This plate is the deck of a small racing quadcopter: it carries the circuit boards and clamps four arm roots from above, 500 a year. Measured from its centre, M3 corner screws pass up through it at ±16.5, ±32 mm into posts 4.6 mm across, which press on it with 1.5 kN each; the roots are 12.5 mm wide, run inward from there at 45 degrees and may shift at most 0.2 mm sideways. Two more M3 screws come from below at 0, ±20 mm, between the roots of each pair, and need strong threads here, since they are loosened at every arm change; boards screw down on M3 squares of 30.5 and 20 mm, and a hard landing puts 100 N upward on an arm 73.6 mm outside its corner screw, outdoors and with every gram counting.

The plate has to locate the roots, hold threads and stay light. I mill it from a laser-cut blank of 3 mm 7075-T6 sheet, anodised for outdoor use.

Two V-shaped grooves, 1 mm deep, take the roots. They are 12.65 mm wide, which leaves 0.15 mm of play, and their walls carry sideways hits. A 0.3 mm lead-in on grooves and corner holes helps the arms and screws in.

The groove leaves 2 mm at the centre screws, only four M3 threads. Those holes are therefore 4.25 mm, +0.08/0, measured after anodising, for hardened press nuts. The nut's shank can measure 4.22 mm, so a 4.2 mm hole would be up to 0.02 mm too small to let it in. The board holes lie outside the grooves and are tapped through the full 3 mm.

Ears of 5 mm radius surround the corner screws, so the plate measures 43 x 74 mm. Windows take out the rest and leave ribs from the ears to the nuts and between the board holes. Their corners are 1.2 mm or more, for a small end mill, and the top edges are chamfered.

The part in build123d (millimetres):

```python
"""Mid plate."""

import math
from build123d import *

CORNER_X, CORNER_Y = 16.5, 32  # corner screws and standoffs
ARM_ANGLE = 45
CENTRE_SCREW_Y = 20  # one screw between the two roots of each pair of arms
SCREW_HOLE = 3.2  # M3, close fit
HOLE_LEAD_IN = 0.3  # where a frame screw enters a piece
STACK_SQUARES = (30.5, 20)  # standard M3 patterns of flight controller and motor controller
EAR_R = 5
ROOT_W = 12.5
MID_T, MID_W = 3, 40.5
FRONT_HOLLOW = 2
EAR_BLEND_R = 10
RIM_CHAMFER, WINDOW_CHAMFER = 0.6, 0.3
GROOVE_DEPTH = 1
GROOVE_PLAY = 0.15  # across a root
GROOVE_R, GROOVE_LEAD_IN = 3, 0.3
NUT_HOLE = 4.25  # for an M3 self-clinching nut; +0.08/0 after anodising
WINDOW_R = 1.2
END_WINDOW = [(-14.5, 32.5, WINDOW_R), (-5, 25, 3), (5, 25, 3), (14.5, 32.5, WINDOW_R)]  # the rear one repeats the front one
ROOT_WINDOW = [(-16.5, 28, WINDOW_R), (-16.5, 20.5, WINDOW_R), (-3, 13, WINDOW_R), (-3, 16, WINDOW_R)]
REAR_WINDOW = [(-13, -25, WINDOW_R), (-13, -19, WINDOW_R), (-3, -13, WINDOW_R), (-3, -16, WINDOW_R)]
SIDE_WINDOW = [(-17.3, 9.5, WINDOW_R), (-17.3, -2, WINDOW_R), (-9.5, 4.5, WINDOW_R)]
STACK_WINDOW = [(-16.7, -6, WINDOW_R), (-16.7, -12.3, WINDOW_R), (-13.2, -12.3, WINDOW_R), (-13.2, -6.6, 3.2), (-1.5, -6.6, WINDOW_R), (-8.8, 0.7, WINDOW_R)]
CENTRE_WINDOW = [(-7.5, 4.5, WINDOW_R), (0, -3, WINDOW_R), (7.5, 4.5, WINDOW_R), (0, 12, WINDOW_R)]
THREAD = 3
CORNERS = [(sx * CORNER_X, sy * CORNER_Y) for sy in (1, -1) for sx in (-1, 1)]  # front left, front right, rear left, rear right
CENTRES = [(0, CENTRE_SCREW_Y), (0, -CENTRE_SCREW_Y)]
STACK_HOLES = [(sx * a / 2, sy * a / 2) for a in STACK_SQUARES for sx, sy in ((-1, 1), (1, 1), (1, -1), (-1, -1))]
SIN, COS = math.sin(math.radians(ARM_ANGLE)), math.cos(math.radians(ARM_ANGLE))


def corners_at(sketch, points):
    """The sketch's corners nearest to the points."""
    return [sketch.vertices().sort_by_distance((x, y, 0))[0] for x, y in points]


def rounded_faces(outlines):
    """A face for each list of corners: x, y, radius."""
    with BuildSketch() as faces:
        for corners in outlines:
            with BuildLine():
                FilletPolyline(*[(x, y) for x, y, r in corners], radius=[r for x, y, r in corners], close=True)
            make_face()
    return faces.sketch


def mid_outline():
    end = CORNER_Y + EAR_R
    ear_y = CORNER_Y - math.sqrt(EAR_R**2 - (MID_W / 2 - CORNER_X) ** 2)
    hollow_x = CORNER_X - EAR_R / 2
    with BuildSketch() as outline:
        Rectangle(MID_W, 2 * CORNER_Y)
        Rectangle(2 * CORNER_X, 2 * end)
        with Locations(*CORNERS):
            Circle(EAR_R)
        fillet(corners_at(outline, [(sx * MID_W / 2, sy * ear_y) for sx in (1, -1) for sy in (1, -1)]), EAR_BLEND_R)
        radius = (hollow_x**2 + FRONT_HOLLOW**2) / (2 * FRONT_HOLLOW)
        with Locations((0, end - FRONT_HOLLOW + radius)):
            Circle(radius, mode=Mode.SUBTRACT)
        fillet(corners_at(outline, [(hollow_x, end), (-hollow_x, end)]), EAR_BLEND_R)
    return outline.sketch


def mid_windows():
    """The lattice: ribs run from the ears to the press nuts and between the stack holes."""
    copies = [(CENTRE_WINDOW, 1, 1), (END_WINDOW, 1, 1), (END_WINDOW, 1, -1)]
    copies += [(window, sx, 1) for window in (ROOT_WINDOW, SIDE_WINDOW, STACK_WINDOW, REAR_WINDOW) for sx in (1, -1)]
    return rounded_faces([[(sx * x, sy * y, r) for x, y, r in window] for window, sx, sy in copies])


def groove_outline(wider=0):
    """The V that takes the two front roots; it runs out past the ears."""
    half = (ROOT_W + GROOVE_PLAY) / 2 + wider
    meet = CORNER_Y - CORNER_X * SIN / COS
    inner, outer = (0, meet - half / COS), (0, meet + half / COS)
    ends = [(CORNER_X + 2 * EAR_R * COS + s * half * SIN, CORNER_Y + 2 * EAR_R * SIN - s * half * COS) for s in (1, -1)]
    with BuildSketch() as groove:
        Polygon(inner, *ends, outer, *[(-x, y) for x, y in reversed(ends)], align=None)
        fillet(corners_at(groove, [inner]), GROOVE_R + wider)
        fillet(corners_at(groove, [outer]), GROOVE_R - wider)
    return groove.sketch


with BuildPart() as plate:
    extrude(mid_outline(), MID_T)
    extrude(mid_windows(), MID_T, dir=(0, 0, 1), mode=Mode.SUBTRACT)
    chamfer(plate.faces().sort_by(Axis.Z)[-1].outer_wire().edges(), RIM_CHAMFER)
    chamfer([e for w in plate.faces().sort_by(Axis.Z)[-1].inner_wires() for e in w.edges()], WINDOW_CHAMFER)
    for turn in (0, 180):
        extrude(groove_outline().rotate(Axis.Z, turn), GROOVE_DEPTH, dir=(0, 0, 1), mode=Mode.SUBTRACT)
        extrude(groove_outline(GROOVE_LEAD_IN).rotate(Axis.Z, turn), 2 * GROOVE_LEAD_IN, dir=(0, 0, 1), taper=45, mode=Mode.SUBTRACT)
    with Locations(*[Location((x, y, GROOVE_DEPTH), (180, 0, 0)) for x, y in CORNERS]):
        CounterSinkHole(SCREW_HOLE / 2, SCREW_HOLE / 2 + HOLE_LEAD_IN, MID_T, 90)
    with Locations(*[(x, y, MID_T) for x, y in STACK_HOLES]):
        Hole(THREAD / 2)  # tapped M3
    with Locations(*[(x, y, MID_T) for x, y in CENTRES]):
        Hole(NUT_HOLE / 2)

result = plate.part
```
